- Closes the underside of a motor controller at a drone's arm end.
- Datum: rotor axis on arm axis; x outward, z up, mm.
- Meets an aluminium case at z 0: from x 26 to 78, tapering from 99.3 wide to 98 at the outer end, outer corners rounded 16. The case has half of a raised oval, 62 wide, on its outer end.
- Must also press the circuit board against the case. The board's underside is at z 13.4, above the joint. Potting resin covers it down to z 8, with a 7.6 mm opening round each screw.
- Threads in the case: M3 at (61, ±33), from z 15 to 22.5, open at the top.
- Inboard of x 26 is the pod's wiring space, which drains through its floor.
- Live 48 V parts inside; spray and rotor wash outside. Water that gets in must get out.
- 20,000 a year.

Because it sits next to 48 V parts, the cover is moulded in a flame-retardant glass-filled nylon, which also insulates. The shell is 19 mm deep with 2 mm walls and drafted sides, and it carries on the case's outline and the other half of the oval.

Two hollow posts reach 13.4 mm up past the joint to the board. The screws that hold the cover therefore clamp the board too, which needs none of its own there. The head seats 7 mm below the board, at z 6.4. An M3 × 16 then passes post and board, takes 7.4 mm of thread and stops 0.1 mm short of the open end.

The wells are 6.4 mm wide at the head and widen outward, so the core pulls out and a 5.5 mm head drops in. The inboard side is left open: it needs no wall, and water drains through it.

CAD program (CadQuery, mm):

```python
"""Controller cover. Drawn like the case; it is fitted upside down, and drains through its open back."""

import math
import cadquery as cq

DRAFT = 0.6
CAST_DRAFT = 2
SHUT_OFF = 3.5
CASE_X, CASE_END, CASE_Y, CASE_H, PANEL_W, PANEL_H, PANEL_T = 26, 78, 50, 19, 62, 7.5, 1.2
CASE_FRONT = [(61, 33), (61, -33)]
ESC_Z = 15
BOARD_T = 1.6


def tan(angle):
    return math.tan(math.radians(angle))


def posts(z, d, height, draft=0):
    """Round bosses at the front screws, d across where they start; they narrow by the draft, or widen if that is negative."""
    cone = cq.Solid.makeCone(d / 2, d / 2 - height * tan(draft), height)
    return cq.Workplane("XY", origin=(0, 0, z)).pushPoints(CASE_FRONT).eachpoint(lambda loc: cone.moved(loc))


def case_body(wall=0):
    back, end = CASE_X - 30, CASE_END - wall
    y_back = CASE_Y - wall
    y_end = y_back - (end - back) / (CASE_END - back)
    plan = (
        cq.Sketch()
        .polygon([(back, -y_back), (end, -y_end), (end, y_end), (back, y_back), (back, -y_back)])
        .vertices(">X")
        .fillet(16 - wall)
    )
    return (
        cq.Workplane("XY")
        .placeSketch(plan)
        .extrude(CASE_H - wall, taper=CAST_DRAFT)
        .faces(">Z")
        .edges("not <X")
        .fillet(10 - wall)
    )


def case_side():
    """Side view of what lies outboard of the seam with the pod."""
    return [(CASE_X, -1), (CASE_X + (CASE_H + 3) * tan(SHUT_OFF), CASE_H + 2), (CASE_END + 2, CASE_H + 2), (CASE_END + 2, -1)]


def end_panel():
    """The raised oval on the outer end; case and cover each carry half of it."""
    foot, top = PANEL_W / 2, PANEL_W / 2 - 0.4
    oval = (
        cq.Sketch()
        .polygon([(-foot, 0), (foot, 0), (top, PANEL_H), (-top, PANEL_H), (-foot, 0)])
        .vertices(">Y")
        .fillet(6.5)
    )
    return (
        cq.Workplane("XY")
        .moveTo(CASE_END + (PANEL_T - 1.5) / 2, 0)
        .rect(PANEL_T + 1.5, 2 * PANEL_W)
        .extrude(PANEL_H, taper=CAST_DRAFT)
        .intersect(cq.Workplane("YZ").placeSketch(oval).extrude(CASE_END + 10))
    )


COVER_GRIP = 7

board = BOARD_T - ESC_Z
cover = (
    case_body()
    .union(end_panel())
    .cut(case_body(2))
    .intersect(cq.Workplane("XZ").polyline(case_side()).close().extrude(300, both=True))
    .union(posts(board + COVER_GRIP - 1.5, 9.8, CASE_H - board - COVER_GRIP + 0.5, -DRAFT))
    .union(posts(board, 7, COVER_GRIP - 1, -1))
    .cut(posts(board + COVER_GRIP, 6.4, 40, -DRAFT))
    .cut(posts(board, 3.4, COVER_GRIP, -DRAFT))
)

result = cover
```
